- Closes the right-hand end of a hollow beam, in which a belt and a carriage run; it keeps fingers and dust out.
- The beam's sheet cover is 110 wide and 83 high outside, with R3 upper corners and an open underside. Its end is flush with the end of the beam's core.
- Datum: middle of the width, lower edge of the cover.
- The core's end face has M4 threads at ±30 across, 25 up. Nothing above them offers a fixing.
- Load: a hand may pull at the upper edge with 50 N.
- It may stand out 5 mm at most, without screw heads.
- It comes off for service. 40 a year, indoors.

A flat plate does this job; folding a rim would only add work. It takes the cover's outline, 110 × 83 mm with R3 upper corners, so that the end looks like one piece. The lower corners are rounded 1 mm.

The two screws sit low, so 58 mm of plate stands free above them. At 3 mm thick, a 50 N pull at the top bends it 50 × 58³ / (3 × 70,000 × 247.5) = 0.19 mm. In 1.5 mm sheet the same pull gives 1.5 mm, a gap that one would see.

It is cut from soft aluminium sheet by laser, tumbled and powder-coated. The holes are 4.5 mm, which gives the M4 screws enough play to line the edges up with the cover.

The part in CadQuery (millimetres):

```python
"""Beam end cap."""

import cadquery as cq

CLEAR = {3: 3.4, 4: 4.5, 5: 5.5, 6: 6.6, 8: 9}
SHEET, BEND_R = 1.5, 1.5  # of the beam's cover: together its outer corner radius

BEAM_W, BEAM_H, BEAM_CAP_T = 110, 83, 3
SIDE_SCREW_Z = 25
BEAM_END_SCREWS = [(-30, SIDE_SCREW_Z), (30, SIDE_SCREW_Z)]

r = BEND_R + SHEET
cap = (
    cq.Workplane("YZ")
    .center(0, BEAM_H / 2)
    .rect(BEAM_W, BEAM_H)
    .extrude(BEAM_CAP_T)
    .edges("|X and <Z")
    .fillet(1)
    .edges("|X and >Z")
    .fillet(r)
    .faces(">X")
    .workplane(origin=(0, 0, 0))
    .pushPoints(BEAM_END_SCREWS)
    .hole(CLEAR[4])
)

result = cap
```
